A twin hot-air engine needs a flywheel that is also the crank for its rear unit. Datum: the rear face of the bearing post, on the shaft's axis.
- The shaft is 2.99 mm across and ends 8 mm behind the datum. It has a flat, 0.4 mm deep and 4 mm long, centred at 4.1 mm.
- The wheel faces a bearing whose inner ring is 5.2 mm across, with 0.1 mm of gap. It may touch only that ring.
- A crank pin, 2 mm across and 12 mm long, stands half out of a face 23.2 mm behind the datum, at 6 mm radius. Seen from the post, it lies 160° anticlockwise from the flat. It takes 14 N.
- Energy stored at 1,200 rpm: at least 0.1 J.
- The rim stays within 15 mm of the datum; the base is 48.5 mm below the axis.
- The angle must be adjustable to the flat and lockable. 20,000 a year.

A heavy rim and a cranked stud in one piece point to zinc die casting, plated, then reamed and tapped.

The wheel is 56 mm across and 7 mm wide. Its rim, 4.4 mm thick, weighs about 28 g at 25.8 mm radius and stores 0.15 J at 1,200 rpm. Three spokes on a 3 mm web join it to a 13 mm hub.

A boss 4.8 mm across and 0.5 mm high touches only the bearing's inner ring.

The crank is a stud on the back, tapering to 5.5 mm at its end. At the wheel's face it is 6.3 mm thick, and 14 N × 17 mm gives about 10 MPa. Its 1.98 mm bore, 7 mm deep, grips the pin.

An M3 set screw in the hub locks on the shaft's flat. It lies midway between two spokes and is reached through a 3.2 mm hole in the rim, which has a boss inside.

The model, in OpenSCAD:

```openscad
/*
Flywheel.

The origin is the wheel's middle on the shaft's axis, 4.1 mm behind the datum; +z points to the post.
The sizes that end in _Y count to the rear from a plane 0.5 mm behind the datum.
*/

$fn = 96;

M3 = 3;
UNIT_Y = 24;
DRAFT = 1.5;
LINK_T = 1;
PLAY = 0.1;
PIN_D = 2;
PIN_GRIP = 0.02;
THROW = 6;
SHAFT_D = 3;
// the boss that faces the bearing's inner ring; half the end float is the gap there
THRUST_D = 4.8;
THRUST_L = 0.5;
END_FLOAT = 0.2;
POST_Y = -8;
HEAD_W = 15;
WHEEL_D = 56;
RIM_T = 4.4;
WHEEL_W = 7;
HUB_D = 13;
SPOKES = 3;
SPOKE_D = 5.5;
WEB_T = 3;
WINDOW_R = 23;
WINDOW_CORNER = 8.5;
KEY_BOSS_D = 5.5;
KEY_BOSS_R = 19;
KEY_HOLE_D = 3.2;
// the far crank: a stud on the flywheel's back, so far from the set screw
STUD_D = 5.5;
STUD_BORE_L = 7;
STUD_ANGLE = 160;
CRANK_Y = UNIT_Y - LINK_T - 3 * PLAY;  // the face from which the crank pin stands
WHEEL_Y = POST_Y + HEAD_W / 2 + END_FLOAT / 2 + THRUST_L + WHEEL_W / 2;
STUD_L = CRANK_Y - WHEEL_Y;
SLOPE = tan(DRAFT);
EPS = 0.01;

rim = WHEEL_D / 2;
face = WHEEL_W / 2;
hub = HUB_D / 2;

function polar(radius, angle) = radius * [cos(angle), sin(angle)];

function arc(centre, radius, from, to, steps) =
    [for (i = [0 : steps]) centre + polar(radius, from + (to - from) * i / steps)];

// The outline of a window between two spokes, grown by a margin.
function window_outline(grow) =
    let (
        half_spoke = (SPOKE_D - 1) / 2,
        half_angle = 180 / SPOKES,
        tip_r = 2,
        tip = [(half_spoke + tip_r) / sin(half_angle), 0],
        corner_r = WINDOW_R - WINDOW_CORNER,
        corner_angle = half_angle - asin((half_spoke + WINDOW_CORNER) / corner_r),
        side = 90 + half_angle,
        steps = 8
    )
    concat(
        arc(tip, tip_r + grow, side, 360 - side, 8),
        arc(polar(corner_r, -corner_angle), WINDOW_CORNER + grow, -side, -corner_angle, 30),
        [for (i = [1 : steps - 1])
            polar(WINDOW_R + grow, corner_angle * (2 * i / steps - 1))],
        arc(polar(corner_r, corner_angle), WINDOW_CORNER + grow, corner_angle, side, 30)
    );

// A window that flares at both faces of the web, to round its edges by r.
module window(r) {
    flat = WEB_T / 2 - r;
    levels = concat(
        [[-WEB_T, r]],
        [for (a = [-90 : 11.25 : 0]) [-flat + r * sin(a), r * (1 - cos(a))]],
        [for (a = [0 : 11.25 : 90]) [flat + r * sin(a), r * (1 - cos(a))]],
        [[WEB_T, r]]
    );
    n = len(window_outline(0));
    top = (len(levels) - 1) * n;
    polyhedron(
        points = [for (level = levels) for (p = window_outline(level[1])) [p[0], p[1], level[0]]],
        faces = concat(
            [[for (j = [0 : n - 1]) j]],
            [[for (j = [n - 1 : -1 : 0]) top + j]],
            [for (k = [0 : len(levels) - 2]) for (j = [0 : n - 1])
                [k * n + j, (k + 1) * n + j, (k + 1) * n + (j + 1) % n]],
            [for (k = [0 : len(levels) - 2]) for (j = [0 : n - 1])
                [k * n + j, (k + 1) * n + (j + 1) % n, k * n + (j + 1) % n]]
        ),
        convexity = 4
    );
}

// A disc with a rounded window between each two spokes.
module spoked_web() {
    difference() {
        cylinder(d = WHEEL_D - RIM_T, h = WEB_T, center = true);
        for (i = [0 : SPOKES - 1])
            rotate(i * 360 / SPOKES) window(1.2);
    }
}

// One side of a turned profile, for a hull: it slopes from a ridge at z = 0 to rounded corners.
module turned_side(middle, end, r) {
    slope = (end - middle) / face;
    x = middle + slope * (face - r) + sign(slope) * r * sqrt(1 + slope * slope);
    polygon([[middle, 0], [end, 0.5], [end, -0.5]]);
    for (z = [-1, 1])
        translate([x, z * (face - r)]) circle(r, $fn = 48);
}

module key_boss() {
    length = rim - RIM_T / 2 - KEY_BOSS_R;
    r = 0.5;
    translate([KEY_BOSS_R, 0, 0]) rotate([0, 90, 0])
        rotate_extrude() hull() {
            square([1, length]);
            translate([KEY_BOSS_D / 2 - r, r]) circle(r, $fn = 48);
            translate([0, length - 1]) square([KEY_BOSS_D / 2, 1]);
        }
}

// The set screw lies along +x, midway between two spokes.
module flywheel_outside() {
    spoked_web();

    // ring
    rotate_extrude($fn = 144) hull() {
        turned_side(rim, rim - 0.3, 1.8);
        turned_side(rim - RIM_T, rim - RIM_T + 0.3, 1.8);
    }

    // core
    rotate_extrude() hull() {
        turned_side(hub, hub - 0.2, 0.8);
        translate([0, -face]) square([1, WHEEL_W]);
    }

    // thrust
    cylinder(d = THRUST_D, h = face + THRUST_L);

    for (i = [0 : SPOKES - 1])
        rotate(180 + i * 360 / SPOKES) rotate([0, 90, 0])
            cylinder(d = SPOKE_D, h = rim - RIM_T / 2);

    key_boss();

    // stud
    translate([each polar(THROW, STUD_ANGLE), -STUD_L])
        cylinder(r1 = STUD_D / 2, r2 = STUD_D / 2 + STUD_L * SLOPE, h = STUD_L);
}

module shaft_hole() {
    cylinder(d = SHAFT_D, h = WHEEL_D, center = true);
}

module screw_hole() {
    rotate([0, 90, 0]) cylinder(d = M3, h = WHEEL_D / 2);
}

module key_hole() {
    translate([HUB_D, 0, 0]) rotate([0, 90, 0]) cylinder(d = KEY_HOLE_D, h = WHEEL_D / 2);
}

module stud_bore() {
    translate([each polar(THROW, STUD_ANGLE), -STUD_L - EPS])
        cylinder(d = PIN_D - PIN_GRIP, h = STUD_BORE_L + EPS);
}

difference() {
    flywheel_outside();
    shaft_hole();
    screw_hole();
    key_hole();
    stud_bore();
}
```
